We need a door seal for a vacuum oven's chamber, 400 a year. It must come off by hand for cleaning and go back without tools.

It sits on a flat steel rim round a mouth of 191 x 197 mm with 3 mm corners. The rim is 8 mm wide and 4.76 mm thick. Just behind it, the chamber's floor corners are rounder, at 6 mm.

Take the rim's front face as datum. A flat glass pane stops 8 mm in front of it, pressed on by springs with only 19 N, and this must already seal well enough for the pump to start. Vacuum then adds 4.5 kN, and the pane can follow up to 3 mm. The glass reaches at least 17 mm beyond the mouth all round. A fixed panel lies 8 mm behind the datum, and the rim may be set 2 mm nearer to it. A shelf 185.6 mm wide passes through the mouth.

It meets 200 °C, water and alcohol vapour.

Two very different forces have to seal this joint: 19 N at first, then 4.5 kN. So the section has a soft lip for the first and a solid crown for the second.

The lip is about 1 mm thick, flares outward and stands 2 mm above the crown. The sprung glass bends it by 1 mm. Vacuum flattens the other 1 mm and then squeezes the 7 mm crown by about 1 mm, or 14%. The crown covers the rim's full width, so it sees about 4500 / (808 x 8) = 0.7 N/mm².

Silicone of 50 Shore A stands 200 °C. Compression moulding in one piece leaves no joint to leak, and the mould parts clear of the sealing faces.

Two legs grip the rim with 0.3 mm of interference each, so it pulls off by hand. The inner leg is 4.5 mm deep and ends before the rounder corners behind the rim. The outer leg is 5.5 mm deep, and still clears the panel by 0.5 mm with the rim set right back.

CAD program (build123d, mm):

```python
"""Gasket. A channel of 50 Shore A, stretched over the rim. The sprung pane bends its lip; vacuum then draws the pane onto the crown."""

from build123d import *

ROOM_W = 191
ROOM_H = 197
RIM_W = 8
MOUTH_R = 3
GASKET_SIDE, GASKET_LEG, GASKET_CROWN, GASKET_GRIP = 1.5, 4.5, 7, 0.3
GASKET_SKIRT = 5.5  # the outer leg, clear of the fixed panel with the rim set right back
LIP_H = 2
LIP_FLARE = 2.5
LIP_EDGE = 0.8


def rim(beyond):
    """The chamber's mouth, grown by a margin."""
    with BuildSketch() as mouth:
        RectangleRounded(ROOM_W + 2 * beyond, ROOM_H + 2 * beyond, MOUTH_R + beyond)
    return mouth.sketch


side, crown, seat, skirt = RIM_W + GASKET_SIDE, GASKET_CROWN, RIM_W - GASKET_GRIP, -GASKET_SKIRT
tip, top = side + LIP_FLARE, crown + LIP_H
with BuildPart() as gasket:
    with BuildSketch(Plane.XZ.shift_origin((ROOM_W / 2, 0, 0))) as section:
        Polygon((GASKET_GRIP, -GASKET_LEG), (GASKET_GRIP, 0), (seat, 0), (seat, skirt), (side, skirt),
                (side, crown - 0.5), (tip, top - LIP_EDGE), (tip, top), (tip - 0.5, top), (side - 1, crown),
                (-GASKET_SIDE, crown), (-GASKET_SIDE, -GASKET_LEG), align=None)
        fillet(section.vertices().group_by(Axis.X)[0].sort_by(Axis.Y)[-1], 1)
    sweep(path=rim(0).wire())

result = gasket.part
```
